- Clamps an outlet pipe to the side of a vacuum pump's base, pressing its seal until metal meets metal.
- Datum: the flat on the base, 53.2 mm wide and 41 mm high. The pipe's axis is central, 21 mm above the lower edge.
- The pipe's flange is 40 mm across. Seated on a metal stop 28 mm across, its outer face stands 8.1 mm from the flat.
- The pipe is 20 mm across and ends in a 30 mm flange, over which this part has to pass.
- A hose pulls down with 150 N on the pipe's end, 45 mm from the flat.
- The aluminium base can be tapped anywhere on the flat outside the pipe's flange, up to 10 mm deep.
- Bench air, wiped with solvents. 300 a year, no press tools.

The hose puts 150 N × 45 mm = 6.8 N·m on the joint. Four M5 bolts at 0.7 N·m pull about 700 N each, 2,800 N together. Acting at the 14 mm radius of the metal stop, they hold up to 39 N·m. The seal takes part of that, but 6.8 N·m leaves room for it.

The part is laser-cut from 2.28 mm 304 sheet and bent into a shallow channel, 53 x 38 mm. A 31 mm hole clears the 30 mm end flange and still bears on the 40 mm one. The bolts stand 36 x 28 mm apart, which puts them just outside that flange. Their 5.5 mm holes end only 1.2 mm from the start of the bends, about half the sheet's thickness, so bending would pull laser-cut holes out of round. So the laser cuts only the outline and the 31 mm hole, and these four are drilled to 5.5 mm after bending, in a jig that locates on the 31 mm hole and one leg. The model below shows the finished part, with all four in place.

The two bent legs stiffen the plate and are 10 mm deep. The plate's outer face stands 10.38 mm from the base, so the legs end 0.38 mm short. They must not touch, or they would take bolt force meant for the seal.

CAD program (build123d, mm):

```python
"""Foreline bracket. Z = 0 is the plate's outer face, 10.38 mm from the flat on the base; Z points towards the base, X across the flat."""

from build123d import *

CLEAR = {3: 3.4, 4: 4.5, 5: 5.5}
BRACKET_BOLTS = (36, 28, 2, 2)
BRACKET_W, BRACKET_H, BRACKET_LEG, BRACKET_T, BRACKET_HOLE = 53, 38, 10, 2.28, 31  # the legs end short of the base, so that the bolts load the pipe's flange

with BuildPart() as bracket:
    with BuildSketch(Plane.XZ) as channel:
        Rectangle(BRACKET_W, BRACKET_LEG, align=(Align.CENTER, Align.MIN))
        with Locations((0, BRACKET_T)):
            Rectangle(BRACKET_W - 2 * BRACKET_T, BRACKET_LEG, align=(Align.CENTER, Align.MIN), mode=Mode.SUBTRACT)
        fillet(channel.vertices().group_by(Axis.Y)[1], BRACKET_T)
        fillet(channel.vertices().group_by(Axis.Y)[0], 2 * BRACKET_T)
    extrude(amount=BRACKET_H / 2, both=True)
    Hole(BRACKET_HOLE / 2)
    with GridLocations(*BRACKET_BOLTS):  # drilled after bending; leave these four out of the laser's flat pattern
        Hole(CLEAR[5] / 2)

result = bracket.part
```
